Where the rounded edge profiles of a machine cabinet meet, an open corner is left. This piece fills it, so that hands and sleeves meet a smooth surface.

The profiles have a quarter-disc section of 45 mm radius. They meet at right angles, and their curved faces must run into one another across the corner. One of them offers a 6.8 mm round hole in its end, 22.5 mm from both of its flat faces; the others only butt against the piece.

It carries nothing but the occasional knock and stays indoors. The colour should match pale painted parts. We need 144 a year and have no moulds.

Three quarter-round edges of equal radius meet in one eighth of a ball, so the outside is a sphere of 45 mm radius cut by three flat faces. Each flat face matches the end of a profile.

At 144 a year without a mould, I print it in PA12 powder and paint it. The powder supports the curved face during the build, and nylon takes knocks without chipping. It is left solid, at about 48 cm³.

A peg 20 mm long fits the hole in the one profile that offers it. It tapers from 6.6 mm at the root to 6.2 at the tip, which leaves room for glue in the 6.8 mm hole and helps it start. Glue holds the cap, so no screw shows.

CAD program (build123d, mm):

```python
"""Corner cap."""

from functools import cache
from build123d import *

BAR = 45
HALF = BAR / 2
CORE_D = 6.8


def block(xs, ys, zs, mode=Mode.ADD):
    with Locations((min(xs), min(ys), min(zs))):
        Box(max(xs) - min(xs), max(ys) - min(ys), max(zs) - min(zs), align=Align.MIN, mode=mode)


@cache
def make_corner_cap():
    with BuildPart() as cap:
        Sphere(BAR)
        block((0, BAR + 1), (0, BAR + 1), (0, BAR + 1), Mode.INTERSECT)
        with Locations((HALF, HALF, 0)):  # peg for the profile's core
            Cone(CORE_D / 2 - 0.3, CORE_D / 2 - 0.1, 20, align=(Align.CENTER, Align.CENTER, Align.MAX))
    return cap.part


result = make_corner_cap()
```
